- The turning tool flange of a welding robot's wrist. The torch cable passes through it.
- Distances run along its axis from the wrist centre; the tool face is at 100.
- Tool: eight M4 on a 56 circle, the first at 22.5°; a 4 pin on the same circle at 90°; spigot 62, entered by 5 at most.
- Free bore for the cable: 50.
- Crossed roller bearing 70 × 86 × 8, from 62 to 70. A gear hub fills its bore up to 65.75 and must clamp the inner ring against this part. The hub has eight 3.4 holes on a 63 circle, the first at 0°.
- Lip seal for a 75 shaft, in a fixed ring that ends at 83.
- Load: 118 N; 22 N m about the wrist centre; twist 9.8 N m, 30 N m peak.
- Spatter and dust; a zero mark must be visible, and at zero line up with a 3 wide slot in the fixed ring, at 90°.
- 4,000 a year.

Bearing, seal and tool must share one axis, so this is a turned part in 42CrMo4, with bearing seat and seal track ground. It stays unpainted and is oiled, because the tool seats on it.

From the inside out, a 70 seat fills the bearing's bore from 66 to 70, and the step to 75 backs its inner ring. The hub ends 0.25 short of the flange, so eight M3 screws load the ring itself. The twist then crosses by friction on the ring's faces, about 36 from the axis: at 30 N m that is 30 / 0.036 = 830 N, about 105 N for each screw.

The 75 track runs on to 85. There a 100 disc, 8 thick, shields the seal and stays 2 clear of the fixed ring. A slot in its rim is the zero mark.

The 62 spigot is 7 long. Between it and the 50 bore, the tool's M4 threads have 1 mm of steel on either side. They run 10 deep, so that they reach into the solid disc.

The model, in build123d:

```python
"""Flange."""

import math
from dataclasses import dataclass
from functools import cache
from build123d import *

FLANGE_X = 100
CABLE_BORE = 50
STOCK = 2.5
LEAD = 0.5  # lead-in chamfer of bores and shaft ends
TICK = 3  # width of the milled home marks
PITCH = {3: 0.5, 4: 0.7, 5: 0.8, 6: 1, 8: 1.25, 10: 1.5, 9.728: 0.907, 16.662: 1.337}
ORIGIN = (0, 0)
WAYS = {"+X": (1, 0, 0), "-X": (-1, 0, 0), "+Y": (0, 1, 0), "-Y": (0, -1, 0), "+Z": (0, 0, 1), "-Z": (0, 0, -1)}


def point(axis, level, u=0, v=0):
    """The point at that level along an axis; u and v are the two other coordinates in their order."""
    return Vector({"X": (level, u, v), "Y": (u, level, v), "Z": (u, v, level)}[axis[-1]])


def spot(side, level, u=0, v=0):
    """A place whose z looks toward that side."""
    return Plane(point(side, level, u, v), x_dir=(0, 1, 0) if "X" in side else (1, 0, 0), z_dir=WAYS[side]).location


def across(axis, level):
    return {"X": Plane.YZ.offset(level), "Y": Plane.XZ.offset(-level), "Z": Plane.XY.offset(level)}[axis[-1]]


def polar(radius, angle, centre=ORIGIN):
    return centre[0] + radius * math.cos(math.radians(angle)), centre[1] + radius * math.sin(math.radians(angle))


def bolt_circle(d, count, start=0, centre=ORIGIN):
    return [polar(d / 2, start + 360 * k / count, centre) for k in range(count)]


class Hub(tuple):
    """(u, v, radius) of a circle that an outline wraps."""


def outline(*corners):
    """A face from corners (u, v) or (u, v, fillet) and hubs, counter-clockwise."""
    centres = [Vector(c[0], c[1]) for c in corners]
    wraps = [c[2] if isinstance(c, Hub) else 0 for c in corners]
    lines = []
    for k in range(len(corners)):
        span = centres[k] - centres[k - 1]
        way = span.normalized().rotate(Axis.Z, -math.degrees(math.asin((wraps[k] - wraps[k - 1]) / span.length)))
        lines.append((way, Vector(way.Y, -way.X)))
    bends = []
    for k, corner in enumerate(corners):
        (before, out1), (after, out2), c = lines[k], lines[(k + 1) % len(corners)], centres[k]
        turn = math.atan2(before.cross(after).Z, before.dot(after))
        if wraps[k]:
            bends.append([c + out * wraps[k] for out in (out1, out1.rotate(Axis.Z, math.degrees(turn % math.tau) / 2), out2)])
        elif len(corner) > 2 and corner[2]:
            leg, rise = corner[2] * abs(math.tan(turn / 2)), corner[2] * (1 / math.cos(turn / 2) - 1)
            bends.append([c - before * leg, c + (after - before).normalized() * rise, c + after * leg])
        else:
            bends.append([c])
    edges = []
    for k, bend in enumerate(bends):
        if (bend[0] - bends[k - 1][-1]).length > 1e-6:
            edges.append(Edge.make_line(bends[k - 1][-1], bend[0]))
        if len(bend) == 3:
            edges.append(Edge.make_three_point_arc(*bend))
    return Face(Wire(edges))


def oblong(u0, u1, v0, v1, radius=0):
    return outline((u0, v0, radius), (u1, v0, radius), (u1, v1, radius), (u0, v1, radius))


def edges_at(shape, axis, level):
    k = "XYZ".index(axis[-1])
    return [e for e in shape.edges() if all(abs(tuple(e @ t)[k] - level) < 1e-4 for t in (0, 0.3, 0.5, 1))]


def slab(face, axis, start, end, round_start=0, round_end=0):
    """A face extruded along an axis, with the edges of its two ends rounded."""
    solid = Solid.extrude(across(axis, start) * face, point(axis, end - start))
    for level, radius in ((start, round_start), (end, round_end)):
        if radius:
            solid = solid.fillet(radius, edges_at(solid, axis, level))
    return solid


def spun(*corners):
    """An (r, z) section revolved about z."""
    return Solid.revolve(Plane.XZ * outline(*corners), 360, Axis.Z)


@dataclass
class Turned:
    """A stepped round piece along z. outside and inside read z, diameter, z, diameter, ... z; grooves are (z, width, root diameter)."""
    outside: tuple
    inside: tuple = ()
    grooves: tuple = ()
    lead: float = LEAD

    def contour(self, inner=False):
        """(r, z) from end to end, with a chamfer on every outer corner."""
        steps, sign = (self.inside, -1) if inner else (self.outside, 1)
        levels, radii, points = steps[::2], [d / 2 for d in steps[1::2]], []
        for k, r in enumerate(radii):
            for z, near, way in ((levels[k], k - 1, 1), (levels[k + 1], k + 1, -1)):
                drop = sign * (r - radii[near]) if 0 <= near < len(radii) else math.inf
                c = min(self.lead, drop / 2, (levels[k + 1] - levels[k]) / 3)
                points += [(r - sign * c, z), (r, z + way * c)][::way] if drop > 0 else [(r, z)]
        return points

    def section(self):
        bore = self.contour(True) if self.inside else [(0, self.outside[0]), (0, self.outside[-1])]
        face = outline(*self.contour(), *bore[::-1])
        for z, width, root in self.grooves:
            face = face.cut(oblong(root / 2, root, z, z + width))
        return Plane.XZ * face


def journal(d):
    """The middle of k5; more would take the play out of a thin bearing."""
    return round(d + (0.005 if d < 18 else 0.01), 3)


@dataclass
class Feature:
    """side: where the tool comes from; level: the coordinate of the finished face or of a hole's mouth."""
    name: str
    side: str
    level: float

    @property
    def sign(self):
        return 1 if self.side[0] == "+" else -1


@dataclass
class Pocket(Feature):
    box: tuple
    radius: float
    above: float = STOCK + 0.5

    def solids(self):
        return [slab(oblong(*self.box, self.radius), self.side, self.level, self.level + self.sign * self.above)]


@dataclass
class Drill(Feature):
    """Holes whose full diameter goes depth deep. flat: a counterbore or spot face."""
    depth: float
    d: float
    points: list
    flat: bool = False
    reamed: bool = False

    def section(self):
        r, cone = self.d / 2, 0 if self.flat else self.d * 0.182
        if self.reamed:
            return (0, -self.depth - 1 - cone), (r - 0.1, -self.depth - 1), (r - 0.1, -self.depth), (r, -self.depth), (r, 0), (0, 0)
        return (0, -self.depth - cone), (r, -self.depth), (r, 0), (0, 0)

    def solids(self):
        hole = spun(*self.section())
        return [spot(self.side, self.level, *p) * hole for p in self.points]


@dataclass
class Tap(Drill):
    """Threads depth deep, drilled two pitches deeper."""

    @property
    def core(self):
        return round(self.d - PITCH[self.d] + 0.01, 1) if self.d < 14 else 15

    @property
    def drilled(self):
        return self.depth + 2 * PITCH[self.d]

    def section(self):
        r = self.core / 2
        return (0, -self.drilled - self.core * 0.182), (r, -self.drilled), (r, -self.depth), (self.d / 2, -self.depth), (self.d / 2, 0), (0, 0)


def tick(side, floor, along, start, end, middle=0, above=3):
    """A home mark along u or v: at zero, a key drops into it and into its mate across the joint"""
    width = (middle - TICK / 2, middle + TICK / 2)
    return Pocket("home mark", side, floor, (start, end, *width) if along == "u" else (*width, start, end), TICK / 2 - 0.01, above)


def machine(features):
    """Cuts the features from the part that is being built."""
    if features:
        add([solid for feature in features for solid in feature.solids()], mode=Mode.SUBTRACT, clean=False)


def turned_part(shape, features=(), gear=None):
    with BuildPart() as piece:
        revolve(shape.section(), Axis.Z)
        if gear:
            add(gear.gaps(), mode=Mode.SUBTRACT)
        machine(features)
    return piece.part


FLANGE_BEARING, FLANGE_BEARING_X, HUB_JOINT, HUB_SCREWS = (70, 86, 8), 62, 66, bolt_circle(63, 8)
FLANGE, FLANGE_SPIGOT, FLANGE_SEAL, FLANGE_SCREWS, FLANGE_PIN = 100, 62, (75, 85, 6), bolt_circle(56, 8, 22.5), (0, 28)
TOOL_FLANGE = Turned((HUB_JOINT, journal(FLANGE_BEARING[0]), FLANGE_BEARING_X + FLANGE_BEARING[2], FLANGE_SEAL[0], 85, FLANGE, 93, FLANGE_SPIGOT, FLANGE_X), (HUB_JOINT, CABLE_BORE, FLANGE_X), lead=0.4)
FLANGE_CUTS = [Tap("tool screws", "+Z", FLANGE_X, 10, 4, FLANGE_SCREWS), Drill("pin hole", "+Z", FLANGE_X, 6, 4, [FLANGE_PIN], reamed=True), Tap("hub screws", "-Z", HUB_JOINT, 7, 3, HUB_SCREWS),
               tick("+Z", 84.5, "v", FLANGE / 2 - 2, FLANGE / 2 + 3, above=8.5)]


@cache
def make_flange():
    return turned_part(TOOL_FLANGE, FLANGE_CUTS)


def way(place, *local):
    return [round(v, 6) for v in ((place * Pos(*local)).position - place.position).normalized()]


result = make_flange()
```
